- Closes a terminal box on a robot's column, where 400 V motor cables are joined.
- The box is 102 x 112 mm outside with 6 mm corner radii. Its rim is flat metal, with M4 threads at ±45 and ±50 mm from the centre.
- A foam gasket, 3 mm thick, lies in a 2 mm deep groove inside the screws.
- Hosed down daily; IP65.
- It should take a knock of 500 N in the middle without lifting off the gasket.
- Opened by a technician, often with wet hands.
- One per robot, 100 a year.

A flat plate is enough, because the groove and gasket are in the box. I laser it from 6061 aluminium sheet and tumble it, which breaks the edges that a hand meets.

The outline follows the box at 102 by 112 mm with 6 mm corners, so no ledge holds dirt. Four 4.5 mm holes take the M4 screws. The lid pulls down metal to metal, and the groove depth, not the fitter's wrist, sets the foam's squeeze at 1 mm.

Thickness decides whether the seal stays shut between screws 90 and 100 mm apart. At 5 mm, a 500 N knock in the middle bends the plate by less than 0.1 mm, a small part of that squeeze.

The model, in CadQuery:

```python
"""Junction lid."""

import cadquery as cq

CLEAR = {3: 3.4, 4: 4.5, 5: 5.5, 6: 6.6, 8: 9, 10: 11, 12: 13.5, 16: 17.5}

JUNCTION_BOX = (102, 112, 34)
LID_T = 5


size = JUNCTION_BOX
thick = LID_T

plate = (
    cq.Workplane("XY")
    .rect(size[0], size[1])
    .extrude(thick)
    .edges("|Z")
    .fillet(6)
)

lid_screws = (
    cq.Workplane("XY")
    .rarray(size[0] - 12, size[1] - 12, 2, 2)
    .circle(CLEAR[4] / 2)
    .extrude(thick)
)

result = plate.cut(lid_screws)
```
